- This part is the rear pivot of a robot's hip. It carries a hardware stack on the hip's rear cheek and takes the side load there.
- Datum: the cheek's rear face.
- Cheek: aluminium 6061-T6, with a 12 mm H7 socket 3 mm deep, chamfered 0.5 mm at its mouth, and an M6 thread on the same axis below it.
- Stack outside the cheek: a shim, drawn 0.5 mm thick and picked from 0.1 to 1 mm at assembly, then a bearing sleeve with a 12 mm bore, 8.5 mm long.
- A cap closes the stack. Its M6 screw runs down the axis into the cheek and must clamp the sleeve hard.
- Side load: 2 kN, with the robot on one ski at 1.5 g. The screw shouldn't feel it.
- Rolls through 45°, in snow and meltwater.
- Quantity: 2 a year.

The screw has to pull and something else has to take the side load, so this is a plain tube round the screw. It sits in the cheek's socket and fills the sleeve's bore.

Outside it measures 11.98 mm, a close sliding fit in both 12 mm bores. The 6.6 mm bore clears the M6 screw. That leaves π/4 × (11.98² − 6.6²) = 79 mm² of metal, so 2 kN gives 25 MPa of shear.

Length matters more than strength. With the shim as drawn, socket, shim and sleeve add up to 3 + 0.5 + 8.5 = 12 mm. The tube is 11.8 mm long, so the cap presses on the sleeve and never on the tube.

One length for every shim leaves little margin, as nothing holds the tube along its axis. At 11 mm it would clear the cap behind the thinnest shim, but behind a 1 mm shim it could slide 1.5 mm off the socket's floor. Less the two chamfers, only 0.5 mm would then bear in the socket: 2000 / (12 × 0.5) = 333 MPa, above the 275 MPa at which the aluminium yields. At 11.4 mm, the most that stays 0.2 mm clear of the cap behind the thinnest shim, 3 − 1.1 − 2 × 0.5 = 0.9 mm would bear behind the thickest, at 2000 / (12 × 0.9) = 185 MPa. That is only 1.5 times below yield. Retaining compound would hold the tube against the floor, but it goes in through the sleeve, and must come out again to free the hip.

So the tube is faced once the shim is picked, to 0.2 mm less than the depth measured from the sleeve's outer end to the socket's floor. That makes it 11.4 mm long with a 0.1 mm shim, and 12.3 mm with a 1 mm shim. Wherever it slides, 3 − 0.2 − 2 × 0.5 = 1.8 mm bears in the socket, at 2000 / (12 × 1.8) = 93 MPa.

It is turned and parted off from stainless steel 303 at 12.5 mm, then faced to length at assembly, with a chamfer at each outer edge for entry.

The model, in build123d:

```python
"""Trunnion. z = 0 is its end in the socket, drawn 2.9 mm below the cheek's rear face; z runs out toward the cap."""

from build123d import *

CLEARANCE = {2.5: 2.9, 3: 3.4, 4: 4.5, 5: 5.5, 6: 6.6}
PLAY = 0.04  # half of it comes off the tube, which slides into its bores
LEAD = 0.5  # lead-in chamfer
PLATE = 6
PIN_D = 12
COLLAR_TOP = 2
JOURNAL_L = PLATE + 0.5
PIVOT_SHIM, PIN_TAKE_UP = (18, 0.5), 0.1  # the shim's outside diameter and drawn thickness; how far the tube is drawn short at each end
TRUNNION_SOCKET = 3


def section(points):
    """Half the section of a round piece, as (radius, z); a third number chamfers that corner."""
    with BuildSketch(Plane.XZ) as shape:
        with BuildLine():
            Polyline(*[p[:2] for p in points], close=True)
        make_face()
        for r, z, size in (p for p in points if len(p) > 2):
            chamfer(shape.vertices().sort_by_distance((r, z, 0))[0], size)
    return shape.sketch


outside = PIN_D - PLAY / 2
bore = CLEARANCE[6]
length = JOURNAL_L + COLLAR_TOP + PIVOT_SHIM[1] + TRUNNION_SOCKET - 2 * PIN_TAKE_UP  # with the drawn shim; faced at assembly to suit the one picked

with BuildPart() as part:
    revolve(section([(bore / 2, 0), (outside / 2, 0, LEAD), (outside / 2, length, LEAD), (bore / 2, length)]), Axis.Z)

result = part.part
```
